- Turns one rotor shaft of a toy quadcopter, and passes the rotor's lift to a fixed bush above it.
- Datum: the upper face of the shaft's head, on which the wheel sits; z up.
- Shaft: knurled, 2.1 mm for the first 3 mm, then ground to 1.97 mm. The wheel comes on over the ground end.
- Pinion: nylon, 9 teeth, module 0.3, 20 degrees, shift +0.4, thinned by 0.01 mm, from z = -0.5 to 2.5. Centres 11.1 mm, give or take 0.1.
- Bush: 2 mm bore, 3 mm outside, lower face at z = 3.4. End play wanted: 0.3 mm.
- Room: 10.4 mm radius; beyond 7.5 mm radius a motor seat hangs at z = 2.7.
- Loads: 5.9 mN m at 5,200 rpm, 26 mN m for 0.2 s in a jam, 0.5 N of lift.
- Every gram counts in flight. 800,000 a year.

The centres and module give 2 x 11.1 / 0.3 - 9 = 65 teeth. A shift of -0.4 answers the pinion's, and brings the tip circle to 19.8 mm, inside the 20.8 mm room.

Acetal is moulded for low friction, both at the teeth and where the hub rubs on the bush. The teeth are thinned by 0.08 mm. With the pinion's 0.01 that makes 0.09 mm, while centres 0.1 mm too close use up 2 x 0.1 x tan 20° = 0.073 mm, so the mesh does not bind.

The toothed rim is 2 mm wide and stays 0.4 mm under the motor seat when lifted. Inside it the web is 1 mm, with six 3.6 mm holes to save mass.

The hub is 4.4 mm across and ends at 3.1 mm, which leaves the 0.3 mm of end play. Its 2.01 mm bore slides over the ground shaft and presses onto the knurl, after a cone at the lower face.

CAD program (CadQuery, mm):

```python
"""Gear wheel."""

from math import acos, cos, degrees, pi, radians, sin, tan
import cadquery as cq

DRAFT = 0.6
LEAD_IN = 0.35
MODULE = 0.3
WHEEL_TEETH = 65
SHIFT = 0.4
PRESSURE_ANGLE = 20
WHEEL_THINNED = 0.08
WHEEL_W = 2
WHEEL_WEB = 1
WHEEL_RIM_R = 8.2
WHEEL_HUB_D = 4.4
WHEEL_HUB_L = 3.1
WHEEL_HOLES, WHEEL_HOLE_D, WHEEL_HOLE_R = 6, 3.6, 5.2
SHAFT_WIRE = 2.1


def post(d, tip, root, draft=DRAFT):
    """A round boss or core pin: d across at the height tip, wider by its draft toward root."""
    h = abs(root - tip)
    cone = cq.Solid.makeCone(
        d / 2, d / 2 + h * tan(radians(draft)), h, cq.Vector(0, 0, tip), cq.Vector(0, 0, root - tip)
    )
    return cq.Workplane(obj=cone)


def polar(r, angle):
    return r * cos(radians(angle)), r * sin(radians(angle))


def gear_outline(teeth, shift, thinned, first):
    """Involute teeth, the first one pointing along the angle first."""
    pitch_r, pressure = MODULE * teeth / 2, radians(PRESSURE_ANGLE)
    base_r, tip_r, root_r = pitch_r * cos(pressure), pitch_r + MODULE * (0.95 + shift), pitch_r - MODULE * (1.35 - shift)
    thick = MODULE * (pi / 2 + 2 * shift * tan(pressure)) - thinned

    def half_angle(r):
        roll = acos(min(base_r / r, 1))
        return degrees(thick / 2 / pitch_r + tan(pressure) - pressure - tan(roll) + roll)

    radii = (root_r, (root_r + tip_r) / 2, tip_r)
    outline = cq.Workplane("XY")
    for k in range(teeth):
        middle = first + k * 360 / teeth
        rising = [polar(r, middle - half_angle(r)) for r in radii]
        falling = [polar(r, middle + half_angle(r)) for r in reversed(radii)]
        outline = outline.lineTo(*rising[0]) if k else outline.moveTo(*rising[0])
        outline = (
            outline.threePointArc(rising[1], rising[2])
            .lineTo(*falling[0])
            .threePointArc(falling[1], falling[2])
        )
    return outline.close()


wheel = gear_outline(WHEEL_TEETH, -SHIFT, WHEEL_THINNED, 180 + 180 / WHEEL_TEETH).extrude(WHEEL_W)
wheel = wheel.cut(post(2 * WHEEL_RIM_R, WHEEL_WEB, WHEEL_W, 5))
wheel = wheel.union(post(WHEEL_HUB_D, WHEEL_HUB_L, WHEEL_WEB))

holes = (
    cq.Workplane("XY")
    .polarArray(WHEEL_HOLE_R, 0, 360, WHEEL_HOLES)
    .circle(WHEEL_HOLE_D / 2)
    .extrude(WHEEL_W)
)
bore = cq.Workplane("XY").circle((SHAFT_WIRE - 0.09) / 2).extrude(WHEEL_HUB_L)
wheel = wheel.cut(holes).cut(bore).cut(post(SHAFT_WIRE - 0.2, LEAD_IN, 0, 45))

result = wheel
```
